- Base of a robot's free-standing charging dock; it carries the whole dock and should keep it from tipping.
- Datum: centre of the dock's oval tower, 348 wide and 84 deep; +X toward the wall, mm.
- Tower pillars, M6: (0,±100).
- Class I mains charger, M4: (±18,±76). It sheds about 15 W and must be earthed; two M4 earth screws at (±22,−120).
- Circuit board on M3 standoffs: (±19.5,134±18.5).
- Contact block, 66 × 104, centred at (−76,0), with two 4.2 mm screws from below at (−64,±38). It has a moulding stub on its lower edge at (−76,52).
- A plastic skirt covers the floor area forward to x = −95.
- Four stick-on pads, 4 mm high, go underneath.
- Robot castors sweep the floor up to x = −100 where |y| exceeds 60.
- 3,000 a year; edges may be touched.

This plate is ballast, heat spreader and earth at once, which points to steel. At 4 mm it weighs about 1.5 kg, all of it at floor level, and charger and earth screws find four millimetres of thread in it without nuts.

It is laser-cut flat. The outline follows the tower at the wall, runs forward under the skirt to x = −95 with 25 mm corners, and stops short of the castors. Only a tongue under the contact block goes further, to −110, between the castors' paths.

Pillar and block screws pass through from below, and their heads fit within the height of the pads. The board's four holes are sized for pressed-in standoffs. A 10 mm hole lies under the block's moulding stub, so the block sits flat without trimming.

Both rims are chamfered 0.3 mm, since hands lift the dock there. The plate is powder coated white. The earth screws need toothed washers that bite through the paint.

The part in CadQuery (millimetres):

```python
"""Dock foot."""

import cadquery as cq

EDGE_BREAK = 0.3  # on cut plates that a hand can reach
GATE_RELIEF = 10  # room for the vestige of a neighbour's gate
CLEARANCE = {3: 3.4, 4: 4.5, 5: 5.5, 6: 6.6}  # ISO 273 medium
STANDOFF_HOLE = {3: 4.2, 4: 7.1}
DOCK_X = 315
DOCK_WIDTH = 348
DOCK_DEPTH = 84
FOOT_T = 4
FOOT_FRONT_X = 220
DOCK_BOARD_Y = 134
DOCK_BOARD_HOLES = [(x, y) for x in (19.5, -19.5) for y in (18.5, -18.5)]
DOCK_PILLARS = [(0, 100), (0, -100)]
CHARGER_HOLES = [(x, y) for x in (18, -18) for y in (76, -76)]
BLOCK_X = 239
BLOCK = (66, 104, 25)
BLOCK_SCREWS = [(12, 38), (12, -38)]
EARTH_STUDS = [(22, -120), (-22, -120)]  # the cord's, and the one that bonds the charger's case


def shifted(points, dx, dy=0):
    return [(x + dx, y + dy) for x, y in points]


def dock_foot_blank():
    block_pad = (
        cq.Workplane("XY", origin=(BLOCK_X - DOCK_X, 0, 0))
        .box(BLOCK[0] + 2, BLOCK[1] + 2, FOOT_T, centered=(True, True, False))
        .edges("|Z")
        .fillet(11)
    )
    return (
        cq.Workplane("XY", origin=(FOOT_FRONT_X - DOCK_X, 0, 0))
        .box(
            DOCK_X - FOOT_FRONT_X + DOCK_DEPTH / 2,
            DOCK_WIDTH,
            FOOT_T,
            centered=(False, True, False),
        )
        .edges("|Z and >X")
        .fillet(DOCK_DEPTH / 2)
        .edges("|Z and <X")
        .fillet(25)
        .union(block_pad)
    )


foot = (
    dock_foot_blank()
    .faces("|Z")
    .edges()
    .chamfer(EDGE_BREAK)
    .faces(">Z")
    .workplane(origin=(0, 0, 0))
    .pushPoints(DOCK_PILLARS)
    .hole(CLEARANCE[6])
    .pushPoints(shifted(DOCK_BOARD_HOLES, 0, DOCK_BOARD_Y))
    .hole(STANDOFF_HOLE[3])
    .pushPoints(shifted(BLOCK_SCREWS, BLOCK_X - DOCK_X))
    .hole(CLEARANCE[4])
    .pushPoints([(BLOCK_X - DOCK_X, BLOCK[1] / 2)])
    .hole(GATE_RELIEF)  # under the contact block's gate
    .pushPoints(CHARGER_HOLES + EARTH_STUDS)
    .hole(4)
)

result = foot
```
